A desk pen plotter has a gantry that rolls along two parallel rails. This part is one of those rails.

- Two feet carry it, 408 mm apart between centres. Each is 29 mm long with a 20.4 mm square tunnel, and each holds the rail by a vertical M3 screw from above, on the foot's centre.
- V-wheels with 90 degree flanks run on its top and bottom, their axles 19.94 mm from the rail's axis.
- A 6 x 1.4 mm toothed belt runs along each side, 8 to 9.4 mm from the axis at the idler end, and must not add to the width.
- Beyond each foot, at least 26 mm of rail must carry a bracket screwed on from below.
- Worst load: 70 N down at mid-span, with less than 0.5 mm of sag.
- Dry rooms up to 40 °C; 400 a year.

Wheels above and below, belts in the sides and brackets underneath call for a slot in all four faces. Stock 20 x 20 V-slot profile in 6063-T6 has them, so the only work is a square cut and two holes.

The slot's 7.2 mm mouth takes the 6 mm belt with 0.6 mm on each side, and its bevelled edges guide the wheels. With a second moment of about 6,700 mm⁴, 70 N at the middle of 408 mm gives 70 x 408³ / (48 x 70,000 x 6,700) = 0.21 mm.

The least length is 408 + 29 + 2 x 26 = 489 mm. I cut it at 500, which leaves 31.5 mm outside each foot.

Two holes 408 mm apart are drilled in a jig and tapped M3. They pass through the profile's core, where the screw finds 1.8 mm of metal on each side of the central bore. As the holes set the distance between the feet, nobody has to measure it in assembly.

The part in FreeCAD (millimetres):

```python
"""Side rail. Tapped for the screws of its two feet, which these holes set at their distance."""

from math import sqrt
import FreeCAD as App
import Part
from FreeCAD import Vector

SPAN_Y = 408
SIDE_LENGTH = 500
RAIL, RAIL_CORNER, RAIL_CORE, RAIL_BORE = 20, 1.5, 7.8, 4.2
SLOT_MOUTH, SLOT_VEE, SLOT_LIP, SLOT_WIDE, RAIL_WEB = 7.2, 9.2, 1.8, 11, 1.5
HALF = RAIL / 2
FOOT_TAP = 3  # M3, through the side rail's core


def rail_slot():
    """Corners of the slot that opens toward +y."""
    inner = HALF - SLOT_LIP
    web = RAIL_WEB / sqrt(2)
    right = [(SLOT_VEE / 2, HALF), (SLOT_MOUTH / 2, HALF - (SLOT_VEE - SLOT_MOUTH) / 2), (SLOT_MOUTH / 2, inner),
             (SLOT_WIDE / 2, inner), (SLOT_WIDE / 2, SLOT_WIDE / 2 + web), (RAIL_CORE / 2 - web, RAIL_CORE / 2)]
    return [(-x, y) for x, y in right] + right[::-1]


def rail(length):
    # Built upright along z, then laid along x
    bottom = -length / 2
    body = Part.makeBox(RAIL, RAIL, length, Vector(-HALF, -HALF, bottom))
    corners = [e for e in body.Edges if e.BoundBox.ZLength > length / 2]
    body = body.makeFillet(RAIL_CORNER, corners)

    points = [Vector(x, y, bottom) for x, y in rail_slot()]
    slot = Part.Face(Part.makePolygon(points + points[:1])).extrude(Vector(0, 0, length))
    for i in range(4):
        body = body.cut(slot.rotated(Vector(0, 0, 0), Vector(0, 0, 1), 90 * i))
    body = body.cut(Part.makeCylinder(RAIL_BORE / 2, length, Vector(0, 0, bottom)))

    # x to y, y to z, z to x
    return body.rotated(Vector(0, 0, 0), Vector(1, 1, 1), 120)


result = rail(SIDE_LENGTH)
for x in (-SPAN_Y / 2, SPAN_Y / 2):
    result = result.cut(Part.makeCylinder(FOOT_TAP / 2, RAIL, Vector(x, 0, -HALF)))

Part.show(result)
```
